High on a forklift mast, three hydraulic hoses turn over one wheel and hang straight down on both sides, their centrelines 104.5 mm from its axis. Measured along the axis from the middle of its bearing (72 mm outside, 30.2 mm wide, kept in by a standard bore circlip), hoses of 10 mm lie at +17.5 and +4.5 mm and one of 19 mm at −13 mm; fixed steel stands at −27.1 and +29.3 mm. No hose may bend tighter than five times its diameter, the load is little more than the hoses' weight, and 100 are made a year.

Hoses rub as they run on and off, so I want a slippery, quiet wheel that doesn't wear their covers. Acetal does that without grease, and at a hundred a year it is turned from bar, with no mould.

Each hose has its own groove, 1 mm wider than the hose. The floors are 190 mm across for the 19 mm hose, exactly five diameters of radius, and 199 mm for the two thin ones, so that all three centrelines come out at 104.5 mm. Ribs of 2 mm keep the hoses apart.

The rim is 222 mm across, so the thin hoses lie 1.5 mm below it, and the large one is held 6.5 mm past its middle. The wheel is 52 mm wide and clears the steel by 1.1 and 3.3 mm. The bearing goes in from one side against a shoulder, and the circlip closes it.

The part in build123d (millimetres):

```python
"""Hose sheave."""

from math import dist
from build123d import *

CUT = Mode.SUBTRACT
BEARING_FIT = 0.02
CHAIN_X = 177
PULLEY_BEARING = (30, 72, 30.2)
LIFT_LINE, AUX_LINE, HOSE_RIB = 19, 10, 2  # the mast's hoses, outside; each has a groove of its own, 1 wider, whose floor has a radius of at least five times the hose's diameter
HOSE_Y = 5.5 * LIFT_LINE
AUX_PITCH = AUX_LINE + 1 + HOSE_RIB
AUX_X = (159.5, 159.5 + AUX_PITCH)
LIFT_X = 190
MAST_LINES = [(AUX_X[0], AUX_LINE), (AUX_X[1], AUX_LINE), (LIFT_X, LIFT_LINE)]


def outline(corners):
    """A polygon; a third number rounds that corner."""
    with BuildSketch(mode=Mode.PRIVATE) as s:
        Polygon(*[c[:2] for c in corners], align=None)
        for radius in sorted({c[2] for c in corners if len(c) > 2 and c[2]}):
            fillet([v for v in s.vertices() if any(c[2:] == (radius,) and dist(c[:2], (v.X, v.Y)) < 1e-4 for c in corners)], radius)
    return s.sketch


def rect(u, v, r=0):
    return [(u[0], v[0], r), (u[1], v[0], r), (u[1], v[1], r), (u[0], v[1], r)]


def spun(profile):
    """The solid that a list of (diameter, z) sweeps about z."""
    return Solid.revolve((Plane.XZ * outline([(c[0] / 2, *c[1:]) for c in profile])).face(), 360, Axis.Z)


def turned(profile, place=Pos(), mode=Mode.ADD):
    add(place * spun(profile), mode=mode)


def pulley(rim, grooves):
    """z = 0 is the middle of its bearing, which lies between a shoulder and a DIN 472 circlip. A groove is (tread, middle, width)."""
    _, bore, wide = PULLEY_BEARING
    low, high = min(-18, *(z - w / 2 - 3 for _, z, w in grooves)), max(21, *(z + w / 2 + 3 for _, z, w in grooves))
    turned([(bore - 8, low), (rim - 1, low), (rim, low + 0.5), (rim, high - 0.5), (rim - 1, high), (bore + 1, high), (bore - BEARING_FIT, high - 0.5),
            (bore - BEARING_FIT, -wide / 2), (bore - 8, -wide / 2)])
    for tread, z, w in grooves:
        turned(rect((tread, rim), (z - w / 2, z + w / 2)), mode=CUT)
    turned(rect((bore - 1, bore + 3), (wide / 2, wide / 2 + 2.65)), mode=CUT)


with BuildPart() as p:
    pulley(2 * HOSE_Y + 13, [(2 * HOSE_Y - d, CHAIN_X - x, d + 1) for x, d in MAST_LINES])

result = p.part
```
